This is the right-hand body side of a robotic pool cleaner. It covers the flank and carries that side's wheels and gears. Positions are x out from the centre plane, y back from the front axle, z up from the floor.

- Axles: 12 mm pins with 14 mm hexagon heads 4 mm high, at y 0, z 105 and y 270, z 92. Wheels begin at x 171; 100 N acts 22 mm further out.
- Two pinion shafts, at y -46.9, z 50.4 and y 66.4, z 77.1, each in two flanged bushes 16.2 mm across and 7 long. Both mesh with the front wheel's ring gear at 72 mm.
- Chassis: 4.2 mm screws at y/z 28/40, 40/170 (face x 142.5), 292/72, 292/160 (face x 136); 8.2 mm holes at 140/150, 200/175, 250/200.
- Motor housing: a fork 16.1 mm wide at y 189, z 47, from x 126, tilted up 6° toward the rear. It must be located closely.
- Gearmotor's pinion: at y 134, z 70, in mesh at 68 mm with a gear on the rear pinion shaft. Its hub ends at x 150.9, and this part must keep it on its shaft.
- Foam float: x 131 to 153, carried by this part at y/z 140/150 and 200/175.
- Neighbouring covers, with 0.5 mm gaps: the nose arch, down to z 92 and back to y -28; the tail, out to x 131.5; the lid, above a seam that rises from z 195 at y -15 to z 237 at y 300.
- Chlorinated water, sun.
- 60,000 a year.

The gears decide the layout. One sunk dish, 90 mm in radius, carries the front axle and both pinion bosses, so the 72 mm distances come from a single moulding. I mould it in ASA for the sun, with 2.8 mm walls.

Each axle is pressed in from inside. It bears on a 6 mm land at the outer end and on its hexagon, about 29 mm apart, so 100 N on the wheel puts 100 × 25/29 = 86 N on the head. The hexagon also stops the pin from turning while the wheel's screw is tightened. At the rear axle, 2 mm ribs lead this load to the two rear screws and into the skin.

The front screw sockets fit their bosses closely and place the part; the rear ones have more play, to allow for shrinkage. Three hollow pegs enter the chassis; the front two also carry the float. A 16 mm key with bevelled corners slides into the fork, 0.05 mm clear on each side. A 5 mm post ends 1 mm short of the gearmotor's pinion and keeps it on its shaft. A flared guard and a leg close the body round the front wheel.

CAD program (build123d, mm):

```python
"""Right side: drawn as the left one, with x outward, and mirrored at the end, so that it lies at negative x."""

import functools
import math
from bisect import bisect
from build123d import *

HALF_WIDTH = 215
WHEELBASE = 270
FRONT_R, REAR_R = 105, 92  # over the tread
TYRE_W = 44
WHEEL_X = HALF_WIDTH - TYRE_W  # inner face of wheels and tyres
BRUSH_Z = 50.4
DRIVE_AT = (134, 70)  # y, z of the gearmotors
BLOCK_TILT = 6  # the motor block and the belly rise toward the tail
MODULE = 2
RING_TEETH, PINION_TEETH, TRANSFER_TEETH, DRIVE_TEETH = 91, 19, 41, 27
GEAR_W = 8
WALL = 2.8
GAP = 0.5  # between neighbouring covers
DRAFT = 1
SPLIT_X = 132  # where the side fairings meet the tail
HULL = [(8, 162, 163, 163, 162, 160, -99, 246), (45, 162, 163, 163, 162, 160, -99, 319), (72, 162, 163, 163, 162, 160, -99, 350),
        (110, 162, 163, 163, 162, 159, -99, 365), (150, 161, 162, 161, 159, 155, -97, 370), (180, 159, 160, 159, 156, 151, -90, 370),
        (210, 155, 157, 155, 152, 146, -81, 357), (238, 151, 153, 152, 148, 142, -72, 335), (285, 143, 145, 144, 140, 133, -56, 297)]
SEAM = [(-110, 187), (-70, 190), (-15, 195), (60, 208), (115, 220), (200, 231), (300, 237), (390, 238)]  # y, z of the lid's edge
FENDER = [(112, 158, 88, 10), (145, 168, 116, 24), (175, 173, 141, 34), (205, 176, 165, 36), (235, 178, 182, 35),
          (265, 178, 190, 32), (295, 178, 189, 32), (318, 177, 184, 30), (331, 171, 179, 25), (339, 156, 176, 17), (343, 138, 174, 10)]
SCOOP = [(196, 238), (166, 207), (120, 191), (92, 199), (66, 220)]  # y, z of the finger recess under the lid's edge
SCOOP_X = 146
ARCH = [(0, 96, 97, 108, 121, 132, 141, 148), (60, 96, 96, 106, 117, 127, 136, 143), (100, 94, 94, 102, 111, 119, 126, 132),
        (125, 91, 91, 97, 103, 109, 114, 119), (140, 88, 89, 92, 95, 98, 101, 104), (150, 88, 88, 89, 90, 91, 92, 93),
        (160, 92, 92, 92, 92, 92, 92, 92), (169, 99, 99, 99, 99, 99, 99, 99)]
ARCH_FOOT, ARCH_END = 92, -28  # z of its lower seam, y of its upper one
AXLE_D = 12
AXLE_SEAT = 30
AXLE_LAND = 6
AXLE_AF = 14
AXLE_GRIP = 0.08
BUSH_D = 16
BUSH_L = 7
BUSH_FLANGE = 1.5
BEARING_L = 15  # the boss that carries a pinion's two bushes
GEAR_X = 140.5  # inner face of the first gear stage
CLEAR = {2.9: 3.2, 3.5: 3.9, 4.2: 4.6}
MESH_R = MODULE * (RING_TEETH - PINION_TEETH) / 2
BRUSH_AT = (-math.sqrt(MESH_R**2 - (FRONT_R - BRUSH_Z) ** 2), BRUSH_Z)
_span, _stage = math.hypot(DRIVE_AT[0], DRIVE_AT[1] - FRONT_R), MODULE * (TRANSFER_TEETH + DRIVE_TEETH) / 2
_turn = math.atan2(DRIVE_AT[1] - FRONT_R, DRIVE_AT[0]) - math.acos((MESH_R**2 + _span**2 - _stage**2) / (2 * MESH_R * _span))
TRANSFER_AT = (MESH_R * math.cos(_turn), FRONT_R + MESH_R * math.sin(_turn))
AXIS_H = 30
PAN_TOP = -14.5
KEY_Y = (44, 60)
KEY_X = 127
WELL = [(10, 22), (76, 22), (103, 100, 12), (271, 186, 6), (272, 250), (7.6, 250)]  # y, z
WELL_X = 127.7
WELL_DRAFT = 0.6
TOWER_AT = (108, 292)
SIDE_SCREWS, SIDE_BOSS = [(28, 40, 142.5), (40, 170, 142.5), (TOWER_AT[1], 72, 136), (TOWER_AT[1], 160, 136)], 9.1
SIDE_PEGS, PEG_D = [(140, 150), (200, 175), (250, 200)], 7.9  # y, z; they enter the well's side
AXLE_RIBS, RIB_X, RIB_T = [SIDE_SCREWS[2][:2], SIDE_SCREWS[3][:2], (256, 180), (205, 80), (254, 50)], 137, 2
DISH_X, DISH_R = WHEEL_X - BUSH_FLANGE - BEARING_L, 90  # the side fairing's dish behind the front wheel
LEG = [(142, (-87.3, 91.5), (-79, 66), (-71, 43), (-62, 27), (-46, 20), (-20, 16)), (155, (-89, 91.5), (-81, 65), (-72, 42), (-62.7, 26.5), (-46.3, 19.5), (-20, 15.6)),
       (162, (-92.3, 91.5), (-85, 64), (-74.5, 41), (-63.3, 26), (-46.6, 19), (-20, 15.3)), (169, (-98, 91.5), (-90, 63), (-78, 39), (-64, 25.5), (-47, 18.5), (-20, 15))]
LEG_GATE = (-24, 14.6)
BLOCK = Location((0, DRIVE_AT[0] + AXIS_H * math.sin(math.radians(BLOCK_TILT)), DRIVE_AT[1] - AXIS_H * math.cos(math.radians(BLOCK_TILT))), (BLOCK_TILT, 0, 0))


def tan(degrees):
    return math.tan(math.radians(degrees))


def polar(r, degrees):
    return r * math.cos(math.radians(degrees)), r * math.sin(math.radians(degrees))


def steps(a, b, count):
    return [a + (b - a) * k / (count - 1) for k in range(count)]


def read(rows, t):
    """The row at t, on smooth curves through the given rows."""
    k = min(max(bisect([r[0] for r in rows], t) - 1, 0), len(rows) - 2)
    a, b = rows[k], rows[k + 1]
    h, s = b[0] - a[0], (t - a[0]) / (b[0] - a[0])

    def slope(i, j):
        p, q, r = rows[max(i - 1, 0)], rows[i], rows[min(i + 1, len(rows) - 1)]
        if p is q or q is r:
            return (r[j] - p[j]) / (r[0] - p[0])
        return ((q[j] - p[j]) / (q[0] - p[0]) * (r[0] - q[0]) + (r[j] - q[j]) / (r[0] - q[0]) * (q[0] - p[0])) / (r[0] - p[0])

    return [(1 + 2 * s) * (1 - s) ** 2 * a[j] + s * (1 - s) ** 2 * h * slope(k, j) + s * s * (3 - 2 * s) * b[j] + s * s * (s - 1) * h * slope(k + 1, j)
            for j in range(1, len(a))]


def mirrored(half):
    """Both halves of an outline that ends on the centre line."""
    return [*half, *[(-p[0], *p[1:]) for p in half[-2::-1]]]


def sunk(grid, depth):
    """A net of plane sections, moved behind its surface by a wall."""
    out = []
    for i, row in enumerate(grid):
        plane = (row[len(row) // 3] - row[0]).cross(row[2 * len(row) // 3] - row[0]).normalized()
        out.append([])
        for j, p in enumerate(row):
            before, after = (row[-2], row[1]) if j in (0, len(row) - 1) and row[0] == row[-1] else (row[max(j - 1, 0)], row[min(j + 1, len(row) - 1)])
            across = (after - p).normalized() + (p - before).normalized() if before != p != after else after - before
            normal = across.cross(grid[min(i + 1, len(grid) - 1)][j] - grid[max(i - 1, 0)][j]).normalized()
            flat = normal - plane * normal.dot(plane)
            out[-1].append(p - flat * (depth / max(flat.length, 0.45) / flat.length))
    return out


def lofted(grid, closing=None):
    """A solid through rows of points: closed rings, or open curves and the corners that closing(row) adds."""
    run = [0]
    for j in range(1, len(grid[0])):
        run.append(run[-1] + sum((row[j] - row[j - 1]).length for row in grid) / len(grid))
    wires = []
    for row in grid:
        if closing:
            corners = [row[-1], *map(Vector, closing(row)), row[0]]
            wires.append(Wire([Edge.make_spline(row, parameters=run), *map(Edge.make_line, corners, corners[1:])]))
        else:
            wires.append(Wire([Edge.make_spline(row[:-1], periodic=True, parameters=run)]))
    return Solid.make_loft(wires)


def grown(points, by):
    """A polygon with each side moved outward."""
    ring = [Vector(p[0], p[1]) for p in points]
    way = math.copysign(1, sum(a.cross(b).Z for a, b in zip(ring, ring[1:] + ring[:1])))
    out = []
    for k, p in enumerate(ring):
        u, v = (p - ring[k - 1]).normalized(), (ring[(k + 1) % len(ring)] - p).normalized()
        q = p + Vector(u.Y + v.Y, -u.X - v.X) * (way * by / (1 + u.dot(v)))
        out.append((q.X, q.Y, *([max(points[k][2] + by * math.copysign(1, way * u.cross(v).Z), 0.3)] if len(points[k]) > 2 else [])))
    return out


ALL_ROUND = "one closed curve that starts on the centre line"


def outline(points, height=0, curves=()):
    """A closed wire at a height. A third number rounds a corner; each (first, last) of curves runs as a spline."""
    ring = [Vector(p[0], p[1], height) for p in points]
    if curves == ALL_ROUND:
        return Wire([Edge.make_spline([*ring, ring[0]], tangents=[(1, 0, 0)] * 2)])
    edges, ends = [], []
    for k, p in enumerate(ring):
        if len(points[k]) > 2:
            u, v = (ring[k - 1] - p).normalized(), (ring[(k + 1) % len(ring)] - p).normalized()
            half = math.acos(u.dot(v)) / 2
            back = points[k][2] / math.tan(half)
            ends.append((p + u * back, p + (u + v).normalized() * points[k][2] * (1 / math.sin(half) - 1), p + v * back))
        else:
            ends.append((p,))
    k = 0
    while k < len(ring):
        if len(ends[k]) == 3:
            edges.append(Edge.make_three_point_arc(*ends[k]))
        last = dict(curves).get(k)
        edges.append(Edge.make_spline([ring[i % len(ring)] for i in range(k, last + 1)]) if last else Edge.make_line(ends[k][-1], ends[(k + 1) % len(ring)][0]))
        k = last or k + 1
    return Wire(edges)


def prism(points, start, end, draft=0, on=Plane.XY, curves=()):
    """An outline drawn from start to end along the plane's normal; it narrows by the draft on the way."""
    if not draft:
        return on * Solid.extrude(Face(outline(points, start, curves)), (0, 0, end - start))
    foot, head = outline(points, start, curves), outline(grown(points, -abs(end - start) * tan(draft)), end, curves)
    sides = [Face(Wire.make_polygon([a @ 0, a @ 1, b @ 1, b @ 0])) if a.geom_type == GeomType.LINE else Face.make_surface_from_curves(a, b) for a, b in zip(foot.edges(), head.edges())]
    return on * Solid(Shell([Face(foot), *sides, Face(head)]))


def box(x0, x1, y0, y1, r=0):
    return [(x, y, r) if r else (x, y) for x, y in ((x0, y0), (x1, y0), (x1, y1), (x0, y1))]


def strip(a, b, width):
    """A narrow outline from one point to another."""
    side = Vector(a[1] - b[1], b[0] - a[0]).normalized() * (width / 2)
    return [(p[0] + way * side.X, p[1] + way * side.Y) for p, way in ((a, 1), (a, -1), (b, -1), (b, 1))]


def about(centre, points):
    return [(centre[0] + p[0], centre[1] + p[1], *p[2:]) for p in points]


def turned(profile, on=Plane.XY):
    """A profile of (radius, height) revolved about the plane's normal."""
    return on * Solid.revolve(Plane.XZ * Face(outline(profile)), 360, Axis.Z)


def post(d, start, end, at=(0, 0), on=Plane.XY, draft=DRAFT):
    """A round boss or core pin, d across at its start."""
    tip = d / 2 - abs(end - start) * tan(draft)
    return on * (Pos(*at) * turned([(0, start), (d / 2, start), (tip, end), (0, end)]))


def one(shape):
    return max(shape.solids(), key=lambda s: s.volume)


SIDE = Plane.YZ  # (y, z) drawn along x
FRONT = Plane.XZ  # (x, z) drawn forward, along -y


@functools.cache
def hull(depth=0):
    """The body from belly to lid, in level sections."""
    grid = []
    for z in steps(HULL[0][0], HULL[-1][0], 17):
        *widths, corner, nose, tail = read(HULL, z)
        half = [(0, nose), (55, nose + 4), (102, nose + 14), (widths[0] - 20, nose + 37), (widths[0] - 4, nose + 72),
                *zip(widths[1:], steps(55, tail - 135, 3)), (corner, tail - 78), (corner - 7, tail - 40), (120, tail - 16), (65, tail - 4), (0, tail)]
        keys = [Vector(x, y, z) for x, y in mirrored(half)]
        curve = Edge.make_spline(keys, tangents=[(1, 0, 0)] * 2)
        ring = [curve.position_at(t) for t in steps(0, 1, 61)[:-1]]
        grid.append([*ring, ring[0]])
    return lofted(sunk(grid, depth) if depth else grid)


def below_seam(lift=0):
    line = [(y, z + lift) for y, z in SEAM]
    return prism([*line, (SEAM[-1][0], -20), (SEAM[0][0], -20)], -230, 230, on=SIDE, curves=[(0, len(line) - 1)])


@functools.cache
def fender(depth=0):
    """The fairing over the left rear wheel."""
    grid = []
    for y in (112, 135, 160, 185, 210, 235, 260, 283, 302, 316, 326, 333, 338, 341, 343):
        x, z, rise = read(FENDER, y)
        lean = math.hypot(1, (read(FENDER, y + 1)[1] - read(FENDER, y - 1)[1]) / 2)
        x, z, rise = x - depth, z + depth * lean, max(rise - 2 * depth * lean, 1.5)
        y -= depth * max(y - 302, 0) / 41
        grid.append([Vector(x - (x - 120) * inward, y, z + rise * up) for inward, up in ((0, 0), (0.025, 0.2), (0.12, 0.43), (0.33, 0.72), (0.65, 0.97), (1, 1.15))])
    return lofted(grid, lambda row: [(120, row[0].Y, row[0].Z - 2.5)])


def scoop(depth=0):
    mouth = [*SCOOP, (SCOOP[-1][0], 260), (SCOOP[0][0], 260)]
    floor = [(130 + (y - 130) * 0.62, z + 22) for y, z in mouth]
    return SIDE * Solid.make_loft([outline(grown(ring, depth * 0.8), x - depth, [(0, len(SCOOP) - 1)]) for ring, x in ((floor, SCOOP_X), (grown(mouth, 5), 163))], ruled=True)


def round_about(shape, count, first=0):
    return [Rot(0, 0, first + 360 * k / count) * shape for k in range(count)]


def hexagon(flats):
    return [polar(flats / math.sqrt(3), 60 * k) for k in range(6)]


def bush_seats(start, end, on=Plane.XY):
    """A bore for a bush at each end: chamfer, drafted lead-in and a land that grips."""
    r, half = BUSH_D / 2, (end - start) / 2
    seat = [(0, 0), (r + 0.5, 0), (r + 0.035, 0.5), (r, 3.8), (r, BUSH_L + 0.1)]
    return turned([*[(x, start + z) for x, z in seat], (r - 0.3, start + half), *[(x, end - z) for x, z in seat[::-1]]], on)


def about_x(half):
    return [*half, *[(x, -y) for x, y in half[::-1]]]


def symmetric(half):
    """A closed outline from its left half."""
    return [*half, *[(-p[0], *p[1:]) for p in half[::-1]]]


def well_x(z):
    return WELL_X + (z - WELL[0][1]) * tan(WELL_DRAFT)


def leg(depth=0, start=0):
    """The wheel guard's lower front; with a depth, the room that it leaves toward the wheel."""
    rings = [outline(grown([*points, (points[-1][0], points[0][1])], -depth)[:-1] + [(0, 16 + depth), (0, 100 + depth), (points[0][0] + depth, 100 + depth)], x, [(0, len(points) - 1)])
             for x, *points in LEG]
    return SIDE * Solid.make_loft(rings)


@functools.cache
def side_shell(depth=0):
    return one(hull(depth) & prism(box(SPLIT_X - 8, 200, -5, 400), 10, 262)).fuse(fender(depth)).cut(scoop(depth))


@functools.cache
def side_fairing():
    """The left side: fender, wheel guard, and the seats of both axles and both pinions."""
    belly = lambda y: BLOCK.position.Z + (PAN_TOP - WALL) / math.cos(math.radians(BLOCK_TILT)) + (y - BLOCK.position.Y) * tan(BLOCK_TILT)
    hub, floor, rim = Plane((0, 0, FRONT_R), x_dir=(0, 1, 0), z_dir=(1, 0, 0)), DISH_X + WALL, ARCH[-1][0]
    axles = [(0, FRONT_R), (WHEELBASE, REAR_R)]
    with BuildPart() as side:
        add(side_shell())
        add(side_shell(WALL), mode=Mode.SUBTRACT)
        add(one(prism([(0, 260), (0, 105), (30, 20), (111, belly(111)), (390, belly(390)), (390, 260)], SPLIT_X, 200, on=SIDE) & below_seam()), mode=Mode.INTERSECT)
        add(prism([(12, 196), (12, 22.2), (64, 22.2), (64, 25), (14.7, 25), (14.7, 196)], DISH_X + 1, WELL_X, 0.6, SIDE)
            - prism(symmetric([(well_x(z) + 0.4, z) for z in (0, 250)]), -100, 0, on=FRONT))  # closes the belly toward the brush
        add([prism(box(35, 64, 22.2, 25), DISH_X, 161.5, on=SIDE), post(5, 161.5, GEAR_X + GEAR_W + 3.4, DRIVE_AT, SIDE)])
        add(turned([(0, DISH_X), (DISH_R - 0.15, DISH_X), (DISH_R, 161), (DISH_R - 0.15, rim), (0, rim)], hub) & prism(box(ARCH_END + GAP, 100, 0, 200), 100, 200, on=SIDE))
        add(leg() & prism(box(-110, LEG[0][-1][0], 0, ARCH_FOOT - GAP), 100, 200, on=SIDE))
        add([post(2 * DISH_R - 5.8, floor, rim + 1, on=hub, draft=-DRAFT) & prism(box(ARCH_END, 100, 0, 200), 100, 200, on=SIDE),
             leg(WALL) & prism(box(-110, ARCH_END + 1, 0, 110), floor, 200, on=SIDE),
             prism(grown([*LEG[0][1:], (0, 16), (0, 100), (LEG[0][1][0], 100)], -2.2), LEG[0][0] - 1, DISH_X, DRAFT, SIDE, [(0, len(LEG[0]) - 2)])], mode=Mode.SUBTRACT)
        add(post(2 * DISH_R - 12, DISH_X, floor, on=hub, draft=0))
        add(prism(box(LEG_GATE[0] - 4, LEG_GATE[0] + 4, LEG_GATE[1], LEG_GATE[1] + 2), rim, rim - 2.6, on=SIDE))
        flare = [(DISH_R - 1, 159), (92, 160), (95, 165), (ARCH[-1][1], rim), (DISH_R + 5, rim), (DISH_R - 1, 163)]
        add(turned(flare, hub) & prism(box(ARCH_END + GAP, 0, 150, 220), 100, 200, on=SIDE))  # the guard runs on from the arch
        add([post(BUSH_D + 6, floor - 1, DISH_X + BEARING_L, at, SIDE) for at in (BRUSH_AT, TRANSFER_AT)])
        for at, wall in zip(axles, (DISH_X + 1.4, 158.5)):
            on = Plane((0, *at), x_dir=(0, 1, 0), z_dir=(1, 0, 0))
            add(turned([(0, RIB_X), (9.9, RIB_X), (10.15, wall), (10, WHEEL_X), (0, WHEEL_X)], on))
            add([on * rib for rib in round_about(prism([(8, wall), (24, wall), (24, wall + 2), (8, WHEEL_X - 2)], -1, 1, on=FRONT), 4)])
        inside = one(hull(1.4) & prism(box(110, 200, 100, 330), 35, 230))
        cups = [post(SIDE_BOSS + 4.8, x - 2.5, DISH_X + 1 if y < DISH_R else 175, (y, z), SIDE, -0.6) for y, z, x in SIDE_SCREWS]
        lines = [(axles[1], end) for end in AXLE_RIBS] + list(zip(AXLE_RIBS[:2], AXLE_RIBS[1:3]))
        ribs = [prism(strip(a, b, RIB_T), RIB_X + 0.5, 165, -0.55, SIDE) for a, b in lines]
        key = prism(box(*KEY_Y, 0.3, 2.5), KEY_X + 7, 170, -0.55, SIDE) + prism(box(*KEY_Y, 0.3, 2.5), KEY_X + 7, KEY_X, 0.3, SIDE)
        key &= prism(about((0, sum(KEY_Y) / 2), about_x([(KEY_X, 6.5), (KEY_X + 4, 10.5), (180, 10.5)])), -5, 10)  # its corners lead it in
        add(cups[:2] + [one(piece & inside) for piece in (*cups[2:], *ribs, BLOCK * key)])
        add([one(post(PEG_D, well_x(z) - WALL, 175, (y, z), SIDE, -0.55) & inside.fuse(fender(1.4))) for y, z in SIDE_PEGS])
        r, head = (AXLE_D - AXLE_GRIP / 2) / 2, WHEEL_X - AXLE_SEAT
        seat = [(0, WHEEL_X), (r, WHEEL_X), (r, WHEEL_X - AXLE_LAND), (r + 0.25, head), (0, head)]
        walls = [side_shell(WALL).find_intersection_points(Axis((200, *at), (-1, 0, 0)))[0][0].X - 1 for at in SIDE_PEGS]
        hollows = [bush_seats(DISH_X, DISH_X + BEARING_L, Plane((0, *at), z_dir=(1, 0, 0))) for at in (BRUSH_AT, TRANSFER_AT)]
        hollows += [post(4.9, 120, x, at, SIDE, 0.55) for at, x in zip(SIDE_PEGS, walls)]
        for at in axles:
            on = Plane((0, *at), x_dir=(0, 1, 0), z_dir=(1, 0, 0))
            hollows.append(turned(seat, on).fuse(prism(hexagon(AXLE_AF - AXLE_GRIP), head, RIB_X, on=on), prism(hexagon(AXLE_AF + 0.8), RIB_X, RIB_X + 0.6, 40, on)))
        for y, z, x in SIDE_SCREWS:  # the front sockets place the fairing; the rear ones leave room for shrinkage
            hollows.append(post(CLEAR[4.2], x - 1, x + 4, (y, z), SIDE, 0).fuse(post(9.2, x + WALL, 168, (y, z), SIDE, -0.6), post(SIDE_BOSS + (0.15 if y < DISH_R else 0.6), x, x - 3, (y, z), SIDE, -3)))
        add(hollows, mode=Mode.SUBTRACT)
    return side.part


with BuildPart() as side:
    add(side_fairing())
    mirror(about=Plane.YZ, mode=Mode.REPLACE)

result = side.part
```
